This part closes the wiring space at the rear of a baking pan's base from below and gives the pan its two rear feet. Heights are from the worktop, x rearward from the pan's axis.

The opening runs from x 166 to 237. It is 194 mm wide up to x 210, and 192 from x 213 on, with a 5 mm radius between; its rear corners have a 19 mm radius. On the -y side a recess for the switches, from x 180 to 206, widens it by 1 mm. The housing's lower edge is at z 12. Inside, four bosses, 9 mm across and with 2.9 mm cored holes, end at z 15, at (225, ±76) and (187, ±52). Everything above z 15 is taken by mains wiring.

The feet belong at (225, ±76). Each takes a soft pad with a 14 mm stem and a shoulder at z 3, and carries up to 100 N. Spilt water may stand on the worktop. Yearly need: 100,000.

Mains wiring above and a wet worktop below call for an insulator that stays stiff near heat. The cover is compression-moulded phenolic, a flat 3 mm sheet that fills z 12 to 15 and lies flush with the housing's edge. It has 0.3 mm of play all round, but 1.3 mm at the switches' recess.

Both feet stand under bosses of the housing, so their load bends the sheet only close round the boss. It comes up through the ring outside the socket, at a mean radius of about 9 mm, and the boss takes it at 4.5. At 100 N that makes 100 × 4.5 / (2π × 4.5) = 16 N·mm per mm, or 6 × 16 / 3² = 11 MPa, against a bending strength of some 70 MPa. Each foot is a 22 mm peg, drafted 2°, that reaches down to z 3. Its 14 mm socket takes the pad's stem, and the cover's screw sits at the socket's top, hidden by the pad. Two more screws hold the front edge.

All four holes are 4 mm for 3.5 mm tapping screws. Pegs, sockets and holes all lie along the mould's pull, so no side core is needed.

The part in CadQuery (millimetres):

```python
"""Block cover. Closes the rear block from below, and carries the rear feet"""

import cadquery as cq

WALL, PLAY = 3, 0.3  # all phenolic mouldings
FLOOR_Z = 12
BLOCK_X0, BLOCK_X1, BLOCK_Y, BLOCK_CORNER = 163, 218, 100, 8
STEP_X, STEP_Y, STEP_CORNER = 240, 99, 22
FOOT_D = 22
SOCKET_D = 14
PAD_H = 3
REAR_FEET, COVER_SCREWS = [(225, 76), (225, -76)], [(187, 52), (187, -52)]


def plate(x0, x1, y, corner):
    """A plate on the floor, y half wide, rounded at its rear corners."""
    return (
        cq.Workplane("XY", origin=(x0, 0, FLOOR_Z))
        .box(x1 - x0, 2 * y, WALL, centered=(False, True, False))
        .edges("|Z and >X")
        .fillet(corner)
    )


def boss(places, d, draft):
    """Drafted pegs or sockets, d across at the foot pads, up to the floor."""
    return (
        cq.Workplane("XY", origin=(0, 0, PAD_H))
        .pushPoints(places)
        .circle(d / 2)
        .extrude(FLOOR_Z - PAD_H, taper=draft)
    )


# The outline of the rear block with its step
inset = WALL + PLAY
cover = plate(BLOCK_X0 + inset, BLOCK_X1 - inset, BLOCK_Y - inset, BLOCK_CORNER - inset).union(
    plate(BLOCK_X1 - 15, STEP_X - inset, STEP_Y - inset, STEP_CORNER - inset)
)

# Feet, with sockets that take the foot pads, and the heads of screws at their top
cover = cover.union(boss(REAR_FEET, FOOT_D, -2)).cut(boss(REAR_FEET, SOCKET_D, 1.5))

cover = (
    cover.faces(">Z")
    .workplane(origin=(0, 0, 0))
    .pushPoints(REAR_FEET + COVER_SCREWS)
    .hole(4)
)

result = cover
```
